This part closes the rear end of a servo cylinder working at 21 MPa, pulsing in millions of cycles. Distances are from its face towards the barrel.

- Barrel: its end, 75 mm in diameter with an O-ring, enters 14 mm; bore 63 mm.
- From the other side comes a rod gland: nose 63 mm in diameter and 61 mm long, with an O-ring; flange with six M8 screws on an 80 mm circle.
- Four 12 mm tie rods, 45 mm either way from the axis, clamp it with 108 kN.
- On top, a valve manifold: 8 mm oil port at 30 mm, M6 screws 24 mm to each side and 22 mm before and behind it, two 6 mm dowels beside it, 24 mm to each side.
- Below, a cable clamp: two M5 screws, 36 mm apart, at 37.5 mm.
- 10 a year.

The length adds up from the neighbours: 14 mm of barrel and 61 mm of gland nose make 75 mm.

A square block of 120 mm takes the tie rods in its corners, in 12.5 mm holes, and gives the manifold a flat face. Beside the 75 mm seat the wall is 22.5 mm, so 21 MPa stretches it with 35 MPa on average and, as the wall is thick, with about 48 MPa at the seat's surface. The port's edge may see three times that. Tempered 42CrMo4 leaves a wide margin for pulsing pressure.

Barrel and gland must line up, or the rod would bind, so both seats are bored in one holding. Their mouths open with a 20° lead-in, 1 mm wider a side, which keeps the O-rings from being cut. The rest is milled and drilled, with 6 mm bevels on the long corners. Blackening leaves the fits unchanged.

The part in FreeCAD (millimetres):

```python
"""Cylinder cap. z = 0 is its face towards the barrel; y points up, to the manifold."""

import math

import FreeCAD as App
import Part
from FreeCAD import Vector

Y = Vector(0, 1, 0)
Z = Vector(0, 0, 1)
SIDES = (-1, 1)
CAP_W = 120
BORE = 63
CAP_L = 75
CAP_CHAMFER = 6
SPIGOT_D = 75
SPIGOT_L = 14
PORT_D, PORT_AT = 8, 30
TIE_RODS = [(a * 45, b * 45) for a in SIDES for b in SIDES]
GLAND_PCD = 80
GLAND_NOSE = CAP_L - SPIGOT_L
TIE_HOLE = 12.5
PORT_SCREWS = [(a * 24, b * 22) for a in SIDES for b in SIDES]
PORT_DOWELS = [(s * 24, 0) for s in SIDES]  # they take the 4.2 kN with which the oil in a 16 mm pipe, from the manifold to the front cap, pushes the manifold along +z, away from the barrel
CLEAT_SCREW_X = 18
PITCH = {4: 0.7, 5: 0.8, 6: 1, 8: 1.25, 10: 1.5, 12: 1.75, 16: 2, 20: 2.5}
LEAD_IN, DRILL_POINT = 0.5, 140
RAMP_ANGLE, O_RING_RAMP = 20, 1  # every edge that a seal is pushed over, as ISO 3601-2


class Drilling:
    """A hole from `at` into the face that looks along `out`; kind is drill, tap, ream or bore. ramps: for seals, at the mouth and the far end."""

    def __init__(self, at, out, kind, d, depth, through=False, ramps=(0, 0)):
        self.at = at
        self.out = out
        self.kind = kind
        self.d = d
        self.depth = depth
        self.through = through
        self.ramps = ramps

    @property
    def pitch(self):
        return PITCH[self.d]

    @property
    def drill_d(self):
        return round(self.d - self.pitch + 0.01, 1) if self.kind == "tap" else self.d - 0.2 * (self.kind == "ream")

    @property
    def drill_depth(self):
        return self.depth + (3 * self.pitch if self.kind == "tap" else 1 * (self.kind == "ream"))


def ramp_length(rise):
    return rise / math.tan(math.radians(RAMP_ANGLE))


def holes(kind, d, depth, out, level, spots, **more):
    """Equal holes in the face at `level` along `out`; spots give the two other coordinates, in the order x, y, z."""
    k = [abs(v) for v in out].index(1)
    return [Drilling(Vector(*p[:k], level, *p[k:]), out, kind, d, depth, **more) for p in spots]


def ring(pcd, count, start=0):
    turns = [math.radians(start + 360 * k / count) for k in range(count)]
    return [(pcd / 2 * math.cos(a), pcd / 2 * math.sin(a)) for a in turns]


GLAND_SEAT = holes("bore", BORE, GLAND_NOSE, -Z, SPIGOT_L, [(0, 0)], through=True, ramps=(0, O_RING_RAMP))
CAP_HOLES = (holes("bore", SPIGOT_D, SPIGOT_L, -Z, 0, [(0, 0)], ramps=(O_RING_RAMP, 0)) + GLAND_SEAT
             + holes("drill", TIE_HOLE, CAP_L, Z, CAP_L, TIE_RODS, through=True)
             + holes("tap", 8, 17, Z, CAP_L, ring(GLAND_PCD, 6))
             + holes("tap", 5, 10, -Y, -CAP_W / 2, [(s * CLEAT_SCREW_X, CAP_L / 2) for s in SIDES]))
REAR_CAP_HOLES = (CAP_HOLES + holes("drill", PORT_D, (CAP_W - BORE) / 2 + 1, Y, CAP_W / 2, [(0, PORT_AT)], through=True)
                  + holes("tap", 6, 12, Y, CAP_W / 2, [(x, PORT_AT + y) for x, y in PORT_SCREWS])
                  + holes("ream", 6, 8, Y, CAP_W / 2, [(x, PORT_AT + y) for x, y in PORT_DOWELS]))


def spin(points):
    """Revolves an outline of (radius, height) about the plane's upright axis."""
    corners = [Vector(r, 0, h) for r, h in points]
    section = Part.Face(Part.makePolygon(corners + corners[:1]))
    return section.revolve(Vector(0, 0, 0), Z, 360)


def hole_section(h):
    r, lead = h.d / 2, LEAD_IN * (h.kind != "drill")
    (rise, run), (far_rise, far_run) = ((ramp, ramp_length(ramp)) if ramp else (lead, lead) for ramp in h.ramps)
    mouth = [(r + rise, 0), (r, -run)] if lead else [(r, 0)]
    if h.through or h.kind == "bore":
        end = [(r, far_run - h.depth), (r + far_rise, -h.depth)] if h.through and h.kind == "bore" else [(r, -h.depth)]
        return [(0, 0), *mouth, *end, (0, -h.depth)]
    step = [(r, -h.depth), (h.drill_d / 2, -h.depth)] if lead else []
    tip = h.drill_d / 2 / math.tan(math.radians(DRILL_POINT / 2))
    return [(0, 0), *mouth, *step, (h.drill_d / 2, -h.drill_depth), (0, -h.drill_depth - tip)]


def hole_room(h):
    room = spin(hole_section(h))
    room.Placement = App.Placement(h.at, App.Rotation(Z, h.out))
    return room


a = CAP_W / 2
b = a - CAP_CHAMFER
corners = [(-b, -a), (b, -a), (a, -b), (a, b), (b, a), (-b, a), (-a, b), (-a, -b), (-b, -a)]
outline = Part.Face(Part.makePolygon([Vector(x, y, 0) for x, y in corners]))

piece = outline.extrude(Z * CAP_L)
piece = piece.cut([hole_room(h) for h in REAR_CAP_HOLES])

result = piece
Part.show(result)
```
